The slider of a measuring instrument is pressed onto its guide rail by plungers, two in its front and two in its underside. One spring per side loads both plungers.

- The plungers are 10 mm in diameter, 90 mm apart, and stand 0.6 mm proud of the slider's flat face.
- Each needs about 15 N. More adds friction to the traverse; much less lets the slider lift.
- The face is 110 mm long. It has two M3 threads on the plungers' line, 16 mm to each side of the middle, for screws with 5.7 mm heads.
- On the underside a lug stands 12 mm beside that line.
- A knock can push the slider 0.5 mm further, until it meets the rail. The spring must survive this.
- Below the underside, only about 5 mm is free.
- 240 a year.

Two plungers in line and little height call for a flat leaf, held in the middle and free at both ends. It is 96 x 10 x 0.8 mm with round ends, and stays 7 mm away from the lug.

Each end bends from the screw head's edge to the plunger's near edge, 40 - 16 - 2.85 = 21.15 mm. Lifted 0.6 mm, it presses with 3 x 210,000 x 0.427 x 0.6 / 21.15³ = 17 N; if it bends from the screw's axis instead, with 12 N. That brackets the 15 N wanted. A 1 mm leaf would press about twice as hard.

The weakest section is at the 3.4 mm screw hole, where 6.6 mm of width remains: at most 17 x 24 / 0.70 = 580 MPa, and nearly double in a knock. Mild steel would stay bent, so I use hardened spring strip.

It is laser-cut, as 240 a year don't pay for a punch, and tumbled, because a burr could start a crack.

The model, in build123d:

```python
"""Leaf spring."""

from functools import cache
from build123d import *

UP = (0, 0, 1)
RIGHT = (1, 0, 0)
BACK = (0, 1, 0)
CUT = Mode.SUBTRACT
CLEARANCE = {1.6: 1.8, 2: 2.4, 2.5: 2.9, 3: 3.4, 4: 4.5, 5: 5.5, 6: 6.6, 10: 12}


def both(half, middle=0):
    return (middle - half, middle + half)


SLIDER_X = -12
SLIDE_PAD_D = 10
SLIDE_PAD_XS = both(45, SLIDER_X)
LEAF_T = 0.8
LEAF_HOLE = 16


def across(axis, at):
    """The sketch plane square to an axis. Its coordinates are (y, z), (x, z) or (x, y)."""
    return {"x": Plane.YZ.offset(at), "y": Plane.XZ.offset(-at), "z": Plane.XY.offset(at)}[axis]


def push(sketch, axis, span, mode=Mode.ADD):
    """Extrudes a flat sketch along an axis, between two coordinates."""
    extrude(across(axis, min(span)) * sketch, abs(span[1] - span[0]), dir={"x": RIGHT, "y": BACK, "z": UP}[axis], mode=mode)


def rounds(axis, centres, d, span, mode=Mode.ADD):
    """Cylinders along an axis."""
    with BuildSketch() as sketch:
        with Locations(*centres):
            Circle(d / 2)
    push(sketch.sketch, axis, span, mode)


def slots(axis, centres, length, width, span, turn=0, mode=CUT):
    """Round-ended slots, cut along an axis."""
    with BuildSketch() as sketch:
        with Locations(*centres):
            SlotOverall(length, width, rotation=turn)
    push(sketch.sketch, axis, span, mode)


@cache
def make_leaf_spring():
    """Each end presses a plunger on the rail with about 15 N."""
    with BuildPart() as leaf:
        slots("z", [(0, 0)], SLIDE_PAD_XS[1] - SLIDE_PAD_XS[0] + 6, SLIDE_PAD_D, (0, LEAF_T), mode=Mode.ADD)
        rounds("z", [(x, 0) for x in both(LEAF_HOLE)], CLEARANCE[3], (0, LEAF_T), CUT)
    return leaf.part


result = make_leaf_spring()
```
